Dishes stand on this piece, the top of a waiter robot's tray. The datum is the middle of the tray's top.

- Housing: 446 × 314 mm with 46 mm corners. Its rim ends 3.1 mm below the datum, and the piece is sealed onto it.
- Lid: rests on a soft ring that lies 10 to 18 mm in from the edge and needs a flat seat.
- Support: a metal frame 23 mm below the datum, on which pads can stand.
- Dish sensor: centred 45 mm behind the middle, its top 15.5 mm below the datum. It feels through a separate window of 80 × 26 mm, 3 mm thick, which is bonded in.
- Load: 10 kg of dishes, about 100 N, including a 240 mm plate.
- Spills must stay out of the housing. It is wiped many times a day.
- 150 a year.

A spill has to stay where a cloth can reach it, so the middle is recessed by 12 mm and holds about a litre. The recess also keeps dishes from sliding off.

One vacuum-formed ABS sheet, 3 mm thick, makes brim, slope and floor without a joint. The brim is flat for 24 mm, enough for the lid's ring with 6 mm to spare. The slope runs in 26 mm for its 12 mm of depth, which wipes easily and releases from the tool. That leaves a flat floor of 346 × 214 mm, ample for the foot of a 240 mm plate.

The floor's underside lies 15 mm down, so 8 mm pads on the frame carry the load, and the sensor clears it by 0.5 mm. The edge is routed 0.2 mm inside the housing's outline. The window's opening has 0.1 mm all round for glue.

CAD program (CadQuery, mm):

```python
"""Deck."""

from math import atan, tan
import cadquery as cq

WALL = 3  # wall of every formed shell
BOND = 0.1  # glue gap round the window
TRAY_WIDTH = 446
TRAY_LENGTH = 314
TRAY_R = 46
DECK_RIM, DECK_SLOPE, DECK_RECESS, DECK_INSET = 24, 26, 12, 0.2
WINDOW_SIZE, WINDOW_Y = (80, 26), 45


def tray_outline(inset):
    return (
        cq.Sketch()
        .rect(TRAY_WIDTH - 2 * inset, TRAY_LENGTH - 2 * inset)
        .vertices()
        .fillet(TRAY_R - inset)
    )


def window_outline(grow=0):
    return (
        cq.Sketch()
        .rect(WINDOW_SIZE[0] + 2 * grow, WINDOW_SIZE[1] + 2 * grow)
        .vertices()
        .fillet(4 + grow)
    )


def deck_recess(inset):
    """The sloping recess in the deck, about the middle of the tray's top."""
    slant = atan(DECK_RECESS / DECK_SLOPE)
    rim = DECK_RIM - inset * tan(slant / 2)
    top, bottom = (
        cq.Sketch()
        .rect(TRAY_WIDTH - 2 * step, TRAY_LENGTH - 2 * step)
        .vertices()
        .fillet(TRAY_R + DECK_RIM - step)
        for step in (rim, rim + DECK_SLOPE)
    )
    return (
        cq.Workplane("XY", origin=(0, 0, -inset))
        .placeSketch(top, bottom.moved(cq.Location(cq.Vector(0, 0, -DECK_RECESS))))
        .loft(ruled=True)
    )


def make_deck():
    """Its brim covers the housing's rim and is sealed onto it, so that spills run off outside."""
    window = (
        cq.Workplane("XY", origin=(0, WINDOW_Y, -DECK_RECESS - 2 * WALL))
        .placeSketch(window_outline(BOND))
        .extrude(DECK_RECESS + 3 * WALL)
    )
    return (
        cq.Workplane("XY", origin=(0, 0, -WALL))
        .placeSketch(tray_outline(DECK_INSET))
        .extrude(WALL)
        .union(deck_recess(WALL))
        .cut(deck_recess(0))
        .cut(window)
    )


result = make_deck()
```
